- Moving table of a ball screw stage. It carries 40 N and takes 250 N along y if the motor stalls.
- Datums: table centre (x, y), stage's mounting face (z); mm.
- Payload face: 60×60 at z32; nine M4 on a 25 grid; M3 on 32×32 and on 40 (x) × 20 (y).
- Two guide blocks, tops at z24, centred x±20, y0, each 39.9 long; M3 on 15 (x) × 16 (y).
- Ball nut, axis z16: body 14 across, flange 27×18 seated at y−30, M3 at x±9.1, z16±5.25. It must centre itself before tightening.
- A fixed bearing support, 18 wide and up to z25, passes beneath, as near as y−16.5.
- Fixed trough, 29 wide about x0, floor at z5.5. Fixed rails, 9 wide at x±20, tops at z20.5. Stop screw heads, tops at z8.5, x±11.5, meet the table at y−22.
- Sensor flag on the −x side: M2 at y±3.2, z28.3.
- 600 a year.

I mill the table from 6061-T6 plate and anodise it black. It is 11 mm thick, with the seats for both blocks cut 3 mm up in one plane.

A boss, 27 wide and 8 thick, hangs at the motor end, where the nut's screws can be reached. Its 14.5 bore gives the nut 0.25 all round to centre itself. It reaches down to z 6.5, so it clears the floor by 1 and overlaps the stop heads by 2.

A channel 20 wide with its roof at z 25.5 clears the fixed support by 1 a side and 0.5 above. The three M4 holes on the centre line are blind, so a long payload screw cannot strike the nut or the support.

The block screws are sunk 4.5. The outer ones sit at x ±27.5, so their 6 mm counterbores break out as open notches. Their clearance holes leave only 0.8 to the edge, which the block pattern and the 60 mm width force.

The model, in FreeCAD:

```python
"""Table."""

import math
import FreeCAD as App
import Part
from FreeCAD import Vector

PITCH = {2: 0.4, 2.5: 0.45, 3: 0.5, 4: 0.7}
TAP_DRILL = {2: 1.6, 2.5: 2.05, 3: 2.5, 4: 3.3}
CLEAR = {2: 2.2, 2.5: 2.9, 3: 3.4, 4: 4.5}
COUNTERBORE = {2: 4.2, 2.5: 5, 3: 6, 4: 8}
WIDTH = 60
HEIGHT = 32
AXIS_Z = 16
BASE_H = 14
CHAMFER = 1


def grid(dx, dy, nx=2, ny=2, x=0, y=0):
    return [(x + dx * (i - (nx - 1) / 2), y + dy * (j - (ny - 1) / 2)) for i in range(nx) for j in range(ny)]


RAIL_X = 20
BLOCK_TOP = 10
BLOCK_HOLES = grid(15, 16)
NUT_D = 14
NUT_PCD = 21
NUT_HOLES = grid(NUT_PCD * math.cos(math.radians(30)), NUT_PCD * math.sin(math.radians(30)))
TABLE_Z, SEAT_Z, SEAT_L = 21, BASE_H + BLOCK_TOP, 44
CHANNEL_W, CHANNEL_Z, CHANNEL_R = 20, 25.5, 5  # passes over the far support
BOSS_W, BOSS_T, BOSS_Z = 27, 8, 6.5
BOSS_BORE = NUT_D + 0.5  # room for the nut to centre on the screw before its flange is tightened
BOSS_HOLE, BOSS_THREAD = (0, -25), 5.5  # the blind M4 over the nut
ROOF_HOLES, ROOF_THREAD = [(0, 0), (0, 25)], 4.5  # blind too, so that no screw of the load can strike the far support
M4_HOLES = [p for p in grid(25, 25, 3, 3) if p not in (BOSS_HOLE, *ROOF_HOLES)]
M3_HOLES = grid(32, 32) + grid(40, 20)
TABLE_SCREWS, TABLE_SINK = [(side + x, y) for side in (-RAIL_X, RAIL_X) for x, y in BLOCK_HOLES], 4.5
FLAG_THREAD = 3
FLAG_SCREWS = grid(6.4, 0, 2, 1, y=28.3)


def drill_depth(m, thread):
    return round(thread + 1.5 * PITCH[m] + 0.05, 1)


def sink(points, direction, d, depth):
    return [Part.makeCylinder(d / 2, depth, p, direction) for p in points]


def tap_blind(points, direction, m, thread):
    d, depth = TAP_DRILL[m], drill_depth(m, thread)
    tools = sink(points, direction, m, thread) + sink(points, direction, d, depth)
    for p in points:
        tools.append(Part.makeCone(d / 2, 0, 0.3 * d, p + direction * depth, direction))  # the drill's point
    return tools


def top(points):
    return [Vector(x, y, HEIGHT) for x, y in points]


def front(points):
    return [Vector(x, -edge, AXIS_Z + z) for x, z in points]


def left(points):
    return [Vector(-edge, y, z) for y, z in points]


def upright(shape):
    return [e for e in shape.Edges if abs(e.tangentAt(e.FirstParameter).z) > 0.99]


edge = WIDTH / 2
down = Vector(0, 0, -1)
back = Vector(0, 1, 0)
right = Vector(1, 0, 0)

seat = Part.makeBox(WIDTH, SEAT_L, SEAT_Z - TABLE_Z, Vector(-edge, -SEAT_L / 2, TABLE_Z))
channel = Part.makeBox(
    CHANNEL_W, 2 * (WIDTH - BOSS_T), HEIGHT, Vector(-CHANNEL_W / 2, BOSS_T - edge, CHANNEL_Z - HEIGHT)
)
channel = channel.makeFillet(CHANNEL_R, upright(channel))
boss = Part.makeBox(BOSS_W, BOSS_T, TABLE_Z - BOSS_Z, Vector(-BOSS_W / 2, -edge, BOSS_Z))

table = Part.makeBox(WIDTH, WIDTH, HEIGHT - TABLE_Z, Vector(-edge, -edge, TABLE_Z))
table = table.makeChamfer(CHAMFER, upright(table))
table = table.cut(seat).cut(channel).fuse(boss).removeSplitter()
table = table.cut(sink(front([(0, 0)]), back, BOSS_BORE, BOSS_T))
table = table.cut(sink(front(NUT_HOLES), back, 3, BOSS_T))

for d, points in ((4, M4_HOLES), (3, M3_HOLES), (CLEAR[3], TABLE_SCREWS)):
    table = table.cut(sink(top(points), down, d, HEIGHT - TABLE_Z))
table = table.cut(tap_blind(top([BOSS_HOLE]), down, 4, BOSS_THREAD))

# flat-bottomed
table = table.cut(sink(top(ROOF_HOLES), down, 4, ROOF_THREAD))
table = table.cut(sink(top(ROOF_HOLES), down, TAP_DRILL[4], drill_depth(4, ROOF_THREAD)))

# the outer counterbores are notches
notches = [(x + math.copysign(COUNTERBORE[3] / 2, x), y) for x, y in TABLE_SCREWS if abs(x) > RAIL_X]
table = table.cut(sink(top(TABLE_SCREWS), down, COUNTERBORE[3], TABLE_SINK))
table = table.cut([
    Part.makeBox(
        COUNTERBORE[3],
        COUNTERBORE[3],
        TABLE_SINK,
        Vector(x - COUNTERBORE[3] / 2, y - COUNTERBORE[3] / 2, HEIGHT - TABLE_SINK),
    )
    for x, y in notches
])

table = table.cut(tap_blind(left(FLAG_SCREWS), right, 2, FLAG_THREAD))

result = table.removeSplitter()
Part.show(result)
```
